We need the underside cover for the drone's rear arms, which is also the foot it lands on. One part should fit left and right, so 100,000 a year.

Measure from the hinge axis at the arm's underside, x along the arm, z up. The arm is a channel open below, 9.2 mm wide inside at x 14 and 8.4 at x 62. It widens into a round pod of 8.3 mm inside radius at x 67, whose outside ends at x 77.8. Stay outside a 5 mm radius at the hinge, and below z 5.2 in the pod. Three motor screw heads, 3.8 mm across, hang down to z 4.3 there: one at x 73 on the middle line, and two at x 64, 5.2 mm to either side of it. The motor's leads come down on the middle line at x 61 and run along the channel to the hinge.

Bosses for 1.4 mm screws end at z 2, at x 18 and x 67. A lamp lens with an oblong face of 9.9 x 3.5 mm looks down at x 45. The floor is at z -5.2. A bad landing pushes up with 5 N at x 79.

The cover lies inside the channel, flush with the arm: a 1.2 mm plate with 0.12 mm of play all round, symmetrical in use so that it suits both hands. It is moulded in PC-ABS, since the foot takes the knocks.

The foot hangs at the end of the pod, at x 76.4 to 80.4 on the floor and 8.4 mm wide, hollow from above with 1 mm walls. It runs up in front of the pod, and a curve blends it into the plate.

A push on the foot tries to bend the plate. Two ribs inside the pod, 16 mm long and reaching up to z 5.1, stiffen it and pass the load into the arm.

At each screw the plate thickens to 2 mm, which leaves 0.8 mm under a sunk head. The lens gets an oblong window of 10 x 3.6 mm. The gate sits on a small flat, 0.4 mm deep, in the plate's edge inside the pod, so its stub cannot touch the arm's wall.

The part in CadQuery (millimetres):

```python
"""Rear foot."""

import math
import cadquery as cq

WALL = 1.2
THIN = 1.0  # walls of the foot
DRAFT = 1.0
RIB_DRAFT = 0.7
GATE_ROOM = 0.4  # depth of the flat for the gate's stub
ARM = dict(length=67, wide=5.8, narrow=5.4)
ROOT_STEP = 14
POD_R = 9.5
MOTOR_SEAT = 6.4
BEAK = 10.8
COVER_SCREW, LAMP_BACK = 18, 22  # from the hinge; from the motor
COVER_PLAY = 0.12
COVER_FLAT = POD_R - WALL - COVER_PLAY - GATE_ROOM  # takes the cover's gate, inside the pod's wall
LEG = [(-5.2, 9.4, 11.6, 13.4, 4.2, 2.2), (5.4, 8.2, 12.4, 15.0, 4.8, 2.6)]
LEG_BLEND = 4.5
RING_R = 5
SMALL = (1.4, 1.1, 1.6, 3.0)
LAMP_WINDOW = (10, 3.6)


def outline(corners, z, inset=0.0):
    """A wire at height z through anticlockwise corners (x, y, radius), its sides moved in by inset."""
    count = len(corners)
    points = [cq.Vector(x, y, z) for x, y, _ in corners]
    ways = [(points[(k + 1) % count] - points[k]).normalized() for k in range(count)]
    ends, edges = [], []
    for k, (point, (_, _, radius)) in enumerate(zip(points, corners)):
        a, b = ways[k - 1], ways[k]
        sine = a.cross(b).z
        turn = math.atan2(sine, a.dot(b))
        point = point + (b - a) * (inset / sine)
        radius = radius and max(radius - math.copysign(1, turn) * inset, 0.3)
        run = radius * abs(math.tan(turn / 2))
        middle = point + (b - a).normalized() * (radius * (1 / math.cos(turn / 2) - 1))
        ends.append((point - a * run, middle, point + b * run))
    for (first, middle, last), after in zip(ends, ends[1:] + ends[:1]):
        if (first - last).Length > 1e-6:
            edges.append(cq.Edge.makeThreePointArc(first, middle, last))
        edges.append(cq.Edge.makeLine(last, after[0]))
    return cq.Wire.assembleEdges(edges)


def mirrored(half):
    """Anticlockwise corners from those of the +y side."""
    return [(x, -y, r) for x, y, r in half] + half[::-1]


def tub(corners, *levels):
    """A drafted body: the outline at each (height, inset)."""
    return cq.Workplane(obj=cq.Solid.makeLoft([outline(corners, z, inset) for z, inset in levels], True))


def lean(height, angle=DRAFT):
    return abs(height) * math.tan(math.radians(angle))


def pod_plan(end=BEAK):
    """Round under the motor, and running out to the width of the leg."""
    wide = LEG[1][4] + 0.3
    slope = math.atan2(wide, BEAK) + math.acos(POD_R / math.hypot(BEAK, wide))
    at = lambda x: (POD_R - x * math.cos(slope)) / math.sin(slope)
    return [(-POD_R, -at(-POD_R), POD_R - 0.01), (end, -at(end), 0), (end, at(end), 0), (-POD_R, at(-POD_R), POD_R - 0.01)]


def leg_body(wall=0.0):
    """The six-sided leg, from the motor's axis."""
    (z0, *foot), (z1, *head) = LEG
    wires = []
    for z in (z0 + wall, z1):
        back, bevel, end, wide, tip = (a + (b - a) * (z - z0) / (z1 - z0) for a, b in zip(foot, head))
        half = [(back, wide, 0), (bevel, wide, 0.5 + wall), (end, tip, 0.5 + wall)]
        wires.append(outline(mirrored(half), z, wall))
    return cq.Workplane(obj=cq.Solid.makeLoft(wires, True))


def arm_cover():
    """Closes the wire channel from below and carries the leg and the lamp."""
    length = ARM["length"]
    screws = [(COVER_SCREW, 0), (length, 0)]
    (z0, foot_back, *_, foot_wide, _), (z1, head_back, *_, head_wide, _) = LEG
    share = (-LEG_BLEND - z0) / (z1 - z0)
    x = length + foot_back + (head_back - foot_back) * share
    wide = foot_wide + (head_wide - foot_wide) * share

    # the pod sits here
    seat = cq.Workplane("XY").box(BEAK + 0.1, 18, 9, centered=(False, True, False))
    cover = leg_body().cut(seat).translate((length, 0, 0))

    # blend from the leg into the plate
    blend = (
        cq.Workplane("XZ")
        .moveTo(x - LEG_BLEND, 0)
        .radiusArc((x + 0.05, -LEG_BLEND), LEG_BLEND + 0.2)
        .lineTo(x + 0.6, -LEG_BLEND)
        .lineTo(x + 0.6, 0)
        .close()
        .extrude(wide - 0.02, both=True)
    )
    cover = cover.union(blend)

    # plate
    inset = WALL + COVER_PLAY
    levels = [(0, inset), (WALL, inset + lean(WALL))]
    beam_plan = mirrored([(1, RING_R + 0.08, 0), (ROOT_STEP, ARM["wide"], 0), (length - 5, ARM["narrow"], 0)])
    ring_r = RING_R + COVER_PLAY
    ring_height = WALL + 2
    ring = cq.Solid.makeCone(ring_r + 0.0, ring_r + lean(ring_height, RIB_DRAFT), ring_height, cq.Vector(0, 0, -1))
    plate = (
        tub(beam_plan, *levels)
        .union(tub(pod_plan(), *levels).translate((length, 0, 0)))
        .cut(cq.Workplane(obj=ring))
    )
    cover = cover.union(plate)
    cover = cover.cut(
        cq.Workplane("XY").box(100, 10, 20, centered=(False, False, True)).translate((0, COVER_FLAT, 0))
    )

    cover = cover.union(cq.Workplane("XY").workplane(offset=0.5).pushPoints(screws).circle(2.4).extrude(1.5))

    # carry a knock on the leg into the pod
    rib_height = MOTOR_SEAT - WALL - 0.1 - 0.5
    spread = 2 * lean(rib_height, RIB_DRAFT)
    for s in (-1, 1):
        rib = (
            cq.Workplane("XY", origin=(length + 0.9, s * 2.65, 0.5))
            .rect(16.2 + spread, 0.9 + spread)
            .workplane(offset=rib_height)
            .rect(16.2, 0.9)
            .loft(ruled=True)
        )
        cover = cover.union(rib)

    cover = cover.cut(leg_body(THIN).translate((length, 0, 0)))

    # screw holes, counterbored from below
    cover = cover.cut(cq.Workplane("XY").workplane(offset=-1).pushPoints(screws).circle(SMALL[3] / 2).extrude(WALL + 1))
    cover = cover.cut(cq.Workplane("XY").workplane(offset=1).pushPoints(screws).circle(SMALL[2] / 2).extrude(1))

    # lamp window
    return cover.cut(cq.Workplane("XY").center(length - LAMP_BACK, 0).slot2D(*LAMP_WINDOW).extrude(WALL))


result = arm_cover()
```
